Design the bottom of a weatherproof battery box that rides on a cleaning robot. Its middle is the datum, with y along the box. It rests on a sheet-metal housing whose flat top is 155 mm wide and reaches from y = -120 to 125, with screw holes for M4 at (±68, -80) and (±68, 100) and an 18 mm hole for a cable gland at (0, 64). A plastic hood, 196 × 376 mm inside at its foot, drops over it; hooks at (±65, -167.5) hold the hood at the -y end, and thumb screws from below at (±62, 178.5). Under the hood's frame a foam gasket, 8 mm wide, presses on the base; it runs round a window of 166 × 336 mm that reaches from y = -173 to 163. Inside go a 3 kg battery that needs cooling, switchgear, two 10 mm cables from outside and one from the housing beneath. IP65, -20 to +45 °C, 300 a year.

The base has to seal, carry 3 kg and draw heat from the battery, so a flat aluminium plate suits it. I take 6 mm 6061: every unit can then be screwed straight into tapped holes, and an M16 × 1.5 cable gland still gets four turns of thread. The M4 holes go right through, and those of the hooks and of the battery strap's near end lie over open air, so all their screws are set with threadlocker, which also seals the threads.

The plate is 194 × 373 mm. It is cut 1 mm short at the hooks' end, because the hood is fixed at the thumb screws and in frost shrinks toward them more than aluminium does.

The box is longer than the housing below, and I use the overhang. The two outside cables come up through glands at (±17, 152), 27 mm past the housing's end, and the thumb screws pass through 5.5 mm holes there, within reach of a hand. The third gland, at (0, 64), leads straight down into the housing. An M12 hole takes a membrane vent. The plate is laser-cut, drilled and tapped, its edges chamfered, then anodised.

CAD program (build123d, mm):

```python
"""Box base. The origin is the middle of the box, on the plate's underside; the plate's own middle lies at y = 0.5.

The constants and helpers also serve other plates of the robot. Of the lists in HOLES, only "Box base" is cut here.
"""

import math
from build123d import *

X, Y, Z = Vector(1, 0, 0), Vector(0, 1, 0), Vector(0, 0, 1)
SIDES = (-1, 1)
LOW = (Align.CENTER, Align.CENTER, Align.MIN)
CLEAR = {3: 3.4, 4: 4.5, 5: 5.5, 8: 9}  # clearance holes for metric screws
LEAD_IN = 0.5
CELL = 20
RAIL_X, RAIL_Z = 110, 55
RAIL_IN = RAIL_X - CELL / 2
LOW_SLOT, HIGH_SLOT = RAIL_Z - CELL / 2, RAIL_Z + CELL / 2
RAIL_SCREWS = [(s * RAIL_X, z) for s in SIDES for z in (LOW_SLOT, HIGH_SLOT)]
SLIDE_PLAY = 0.5
CLEAT_HOLE = 16
WHEEL_D = 90
AXLE_X, AXLE_Z = 47.5, WHEEL_D / 2
FLANGE_PCD = 49
NOSE_BORE = 40
BELT_TAKE_UP, SEAT_PLAY = 1, 0.2  # the right cartridge of a driven pair slides so far each way, to tension the belt
ROLLERS = [(s * 160, 25) for s in SIDES]
BRUSH_X = 195
BRUSH_Z = HIGH_SLOT  # above the wheel axles, so that the wheels reach the glass
BRUSH_DROP = 8  # motors and brackets go so far down in slots, to set the pressure and follow wear
HEAD, CARRIAGE = (250, 140, 30, 265), (99, 100, 20, 245)
WALL = 8
FLOOR_T = 6
FLOOR_Z = 16
SKIN = 2
DECK = FLOOR_Z + FLOOR_T
SINK_D = 9
DOWEL_D = 4
DOWEL_HOLE = 8
DOWEL_SLOT = 1  # a plate's left dowel places it; the right one stands in a slot so much longer than wide, and only keeps it square
FLOOR_PLAY = 0.2
BULKHEAD_Y = 90
COVER_SCREWS = {HEAD: (40, 110, 175, 245), CARRIAGE: (20, 122, 225)}
EDGE_TAP = {3: 9, 4: 11, 5: 14}
CLEAT_BOLTS, RUNNER_BOLTS = ([(s * (RAIL_IN - play - CLEAT_HOLE), HIGH_SLOT) for s in SIDES] for play in (0, SLIDE_PLAY))
CHEEK_X, BAY_TOP = 136, 114
CHEEK_MID = CHEEK_X + WALL / 2
CHEEK_SCREWS, BULKHEAD_SCREWS = (35, 65, 95), (50, 95)  # heights
LEDGE_SCREWS = (-73, 0, 73)
LEDGE_SCREW_Z = 105
LID_ALONG = (108, 172, 236)
LID_ACROSS = (-110, -37, 37, 110)
TRAVEL_MOTOR, BRUSH_MOTOR = (42, 55, 42, 65, 25, 35, 25, 4), (80, 58, 76, 100, 40, 70, 35, 5)
BASE_W, BASE_L, BASE_T, BASE_CORNER = 194, 374, 6, 11.5
FRAME_W = 14
HOOK_STEM = 8
HOOK_SLIP, BASE_SHORT = 1.5, 1  # in frost the hood shrinks toward its screws: the hooks' stems and the base's near end stand back by so much
HOOKS = [(s * 65, FRAME_W + HOOK_STEM / 2 + HOOK_SLIP - BASE_L / 2) for s in SIDES]
HOOD_SCREWS = [(s * 62, 178.5) for s in SIDES]  # thumb screws under the far end, outside the gasket
BASE_SCREWS = [(s * 68, y) for s in SIDES for y in (-80, 100)]
PANEL_PLAY = 0.3
SMALL_NECK = 22
BATTERY_Y = -80
STRAP_SCREWS = [(s * 15, t * 80) for s in SIDES for t in SIDES]
BOARD_HOLES = [(s * 50, t * 30) for s in SIDES for t in SIDES]
HEAD_BOARD, CARRIAGE_BOARD = Pos(35, 172), Pos(40, 165) * Rot(0, 0, 90)
UNITS = {"Brush driver": (96, 60, 28, 106), "Fuse block": (76, 40, 24, 86), "Contactor": (48, 36, 36, 58), "Fuse holder": (36, 26, 24, 46), "Receiver": (32, 22, 14, 42),
         "Terminal strip": (22, 24, 14, 32)}
BOX_UNITS = {"Fuse block": (0, 100), "Contactor": (-44, 40), "Fuse holder": (30, 28), "Receiver": (54, 60), "Terminal strip": (-60, 72)}
DRIVER_AT = (158, 80)  # on a cheek
ANGLE_SCREWS = (12, 24)
HEAD_SENSOR, CARRIAGE_SENSOR = (228, 28), (87, 53)  # heels of the right brackets
LARGE_GLAND, SMALL_GLAND = 16, 12
BULKHEAD_GLAND, MOTOR_GLAND, SENSOR_GLAND, CARRIAGE_GLAND, BOX_GLAND = (100, 40), (230, BRUSH_Z), (230, 38), (45, 38), (17, 152)
ROPE_EYE, HEAD_STOP, HEAD_VENT, BOX_VENT, CARRIAGE_VENT = (0, 45), (45, 78), (-45, 82), (-64, 140), (0, 60)
HARNESS_GLAND = (0, 64)


def seat(origin, z=Z, x=None):
    """A place whose z, and x, point as given."""
    return Plane(origin, x_dir=x, z_dir=z).location


def circle_of_four(centre, pcd):
    step = pcd / 2 * math.cos(math.radians(45))
    return [(centre[0] + s * step, centre[1] + t * step) for s in SIDES for t in SIDES]


def shifted(centre, points):
    return [(centre[0] + x, centre[1] + y) for x, y in points]


def both_sides(point):
    return [(s * point[0], point[1]) for s in SIDES]


def board_holes(place):
    return [tuple((place * Pos(*hole)).position)[:2] for hole in BOARD_HOLES]


def ears(centre, unit):
    return shifted(centre, [(s * UNITS[unit][3] / 2, 0) for s in SIDES])


def head_sensor(side):
    """The place of a bracket under the head's floor; its sensor faces the side of the top panel frame."""
    return seat((side * HEAD_SENSOR[0], HEAD_SENSOR[1], FLOOR_Z), -X, Y)


def carriage_sensor(side):
    """The place of a bracket on the carriage's back; its sensor faces the glass squarely, ahead of the wheels."""
    return seat((side * CARRIAGE_SENSOR[0], CARRIAGE[3], CARRIAGE_SENSOR[1]), X, -Z)


def bracket_feet(bracket):
    return [(bracket(side) * Pos(x, 0, 0)).position for side in SIDES for x in ANGLE_SCREWS]


AXLE_CENTRES = [(s * AXLE_X, AXLE_Z) for s in SIDES]
BRUSH_CENTRES = [(s * BRUSH_X, BRUSH_Z) for s in SIDES]
LEFT_BOLTS, RIGHT_BOLTS = (circle_of_four(c, FLANGE_PCD) for c in AXLE_CENTRES)
TRAVEL_BOLTS = circle_of_four(AXLE_CENTRES[0], TRAVEL_MOTOR[5])
BRUSH_BOLTS = [p for c in BRUSH_CENTRES for p in circle_of_four(c, BRUSH_MOTOR[5])]
CHEEK_BOLTS = [(s * CHEEK_MID, z) for s in SIDES for z in CHEEK_SCREWS]
BULKHEAD_MID, BAY_END = BULKHEAD_Y + WALL / 2, HEAD[3] - WALL
BULKHEAD_BOLTS = [(BULKHEAD_MID, z) for z in BULKHEAD_SCREWS]
LEDGE_BOLTS = [(x, LEDGE_SCREW_Z) for x in LEDGE_SCREWS]
FEET = {"Head face": (WALL / 2, (-235, -82, 0, 82, 235), (-72, 72)),
        "Head bulkhead": (BULKHEAD_MID, (-120, -81, -14, 50, 120), (-71, 71)),
        "Head back": (HEAD[3] - WALL / 2, (-235, -82, 0, 82, 235), ()),
        "Head cheek": (CHEEK_MID, (30, 75, 120, 165, 212), ()),
        "Carriage face": (WALL / 2, (-82, 0, 82), (-72, 72)),
        "Carriage bulkhead": (BULKHEAD_MID, (-81, -14), (-71, -24)),
        "Carriage back": (CARRIAGE[3] - WALL / 2, (-72, 0, 72), ())}


def under(name, dowels=False):
    """Where a plate's screws, or its dowels, lie in the floor."""
    line, row = FEET[name][0], FEET[name][2 if dowels else 1]
    return [p for u in row for p in (both_sides((line, u)) if name == "Head cheek" else [(u, line)])]


def floor_half(housing):
    return housing[0] - SKIN - FLOOR_PLAY


def floor_holes(name, housing):
    plates = [p for p in FEET if p.startswith(name)]
    return dict(sinks=[p for plate in plates for p in under(plate)], reams=[p for plate in plates for p in under(plate, True)],
                edges=[((s * floor_half(housing), y, FLOOR_T / 2), (-s, 0, 0), 3) for s in SIDES for y in COVER_SCREWS[housing]])


def rim_taps(ends, heights, along_top):
    """M5 into both ends of a wall of the sealed bay, and M4 into its top."""
    return [((u, z, WALL / 2), (-s, 0, 0), 5) for u, s in zip(ends, SIDES) for z in heights] + [((u, BAY_TOP, WALL / 2), (0, -1, 0), 4) for u in along_top]


BELT_SLOTS = [(NOSE_BORE + SEAT_PLAY, 2 * BELT_TAKE_UP, 0, AXLE_CENTRES[1:]), (CLEAR[4], 2 * BELT_TAKE_UP, 0, RIGHT_BOLTS)]
BRUSH_SLOTS = [(d, BRUSH_DROP, 90, shifted((0, -BRUSH_DROP / 2), centres)) for d, centres in ((BRUSH_MOTOR[4] + SEAT_PLAY, BRUSH_CENTRES), (CLEAR[5], BRUSH_BOLTS))]
HOLES = {
    "Head face": dict(bores={NOSE_BORE: AXLE_CENTRES[:1]}, drills={CLEAR[4]: LEFT_BOLTS, CLEAR[5]: RAIL_SCREWS + CHEEK_BOLTS}, slots=BELT_SLOTS + BRUSH_SLOTS),
    "Head bulkhead": dict(bores={TRAVEL_MOTOR[4]: AXLE_CENTRES[:1]}, drills={CLEAR[4]: TRAVEL_BOLTS}, taps={LARGE_GLAND: both_sides(BULKHEAD_GLAND)},
                          edges=rim_taps((-CHEEK_X, CHEEK_X), BULKHEAD_SCREWS, LID_ACROSS)),
    "Head back": dict(cuts={SMALL_NECK + PANEL_PLAY: [HEAD_STOP]}, drills={CLEAR[4]: LEDGE_BOLTS, CLEAR[5]: CHEEK_BOLTS}, taps={8: [ROPE_EYE], SMALL_GLAND: [HEAD_VENT]}),
    "Head cheek": dict(drills={CLEAR[5]: BULKHEAD_BOLTS}, taps={4: ears(DRIVER_AT, "Brush driver"), SMALL_GLAND: [SENSOR_GLAND], LARGE_GLAND: [MOTOR_GLAND]},
                       edges=rim_taps((WALL, BAY_END), CHEEK_SCREWS, LID_ALONG)),
    "Head floor": dict(cuts={CLEAR[8]: ROLLERS}, taps={3: board_holes(HEAD_BOARD), 4: [(p.X, p.Y) for p in bracket_feet(head_sensor)]}, **floor_holes("Head", HEAD)),
    "Carriage face": dict(bores={NOSE_BORE: AXLE_CENTRES[:1]}, drills={CLEAR[4]: LEFT_BOLTS}, taps={5: RUNNER_BOLTS}, slots=BELT_SLOTS),
    "Carriage bulkhead": dict(bores={TRAVEL_MOTOR[4]: AXLE_CENTRES[:1]}, drills={CLEAR[4]: TRAVEL_BOLTS}),
    "Carriage back": dict(taps={4: [(p.X, p.Z) for p in bracket_feet(carriage_sensor)], 5: RUNNER_BOLTS, SMALL_GLAND: [*both_sides(CARRIAGE_GLAND), CARRIAGE_VENT]}),
    "Carriage floor": dict(taps={3: board_holes(CARRIAGE_BOARD)}, **floor_holes("Carriage", CARRIAGE)),
    "Middle support": dict(bores={NOSE_BORE: AXLE_CENTRES}, drills={CLEAR[4]: LEFT_BOLTS + RIGHT_BOLTS, CLEAR[5]: CLEAT_BOLTS}),
    "Box base": dict(drills={CLEAR[5]: HOOD_SCREWS},
                     taps={4: BASE_SCREWS + HOOKS + shifted((0, BATTERY_Y), STRAP_SCREWS) + [p for u, c in BOX_UNITS.items() for p in ears(c, u)],
                           SMALL_GLAND: [BOX_VENT], LARGE_GLAND: [*both_sides(BOX_GLAND), HARNESS_GLAND]}),
}


def plate(outline, thickness, bores=None, cuts=None, drills=None, taps=None, slots=(), sinks=(), reams=(), edges=(), foot=(None, (), ())):
    with BuildPart() as piece:
        extrude(outline, amount=thickness)
        for width, travel, angle, centres in slots:
            with BuildSketch(), Locations(*centres):
                SlotCenterToCenter(travel, width, rotation=angle)
            extrude(amount=thickness, mode=Mode.SUBTRACT)
        for d, centres in (bores or {}).items():
            with Locations(*[seat(c, -Z) for c in centres]):
                CounterSinkHole(d / 2, d / 2 + LEAD_IN, counter_sink_angle=90)
        for centre in sinks:
            with Locations(seat(centre, -Z)):
                CounterSinkHole(CLEAR[4] / 2, SINK_D / 2, counter_sink_angle=90)
        for holes in (cuts, drills, taps, reams and {DOWEL_D: reams}):
            for d, centres in (holes or {}).items():
                with Locations(*centres):
                    Hole(d / 2)
        blind = [(at, along, thread, EDGE_TAP[thread]) for at, along, thread in edges]
        blind += [((u, DECK, WALL / 2), Y, d, depth) for row, d, depth in ((foot[1], 4, EDGE_TAP[4]), (foot[2][:1], DOWEL_D, DOWEL_HOLE)) for u in row]
        for at, along, d, depth in blind:
            with Locations(seat(at, along)):
                Cylinder(d / 2, depth, align=LOW, mode=Mode.SUBTRACT)
        for u in foot[2][1:]:
            with BuildSketch(seat((u, DECK, WALL / 2), Y, X)):
                SlotCenterToCenter(DOWEL_SLOT, DOWEL_D)
            extrude(amount=DOWEL_HOLE, mode=Mode.SUBTRACT)
    return piece.part


def base_outline(short=0):
    with BuildSketch() as outline:
        with Locations((0, short / 2)):
            RectangleRounded(BASE_W, BASE_L - short, BASE_CORNER)
    return outline.sketch


result = plate(base_outline(BASE_SHORT), BASE_T, **HOLES['Box base'])
```
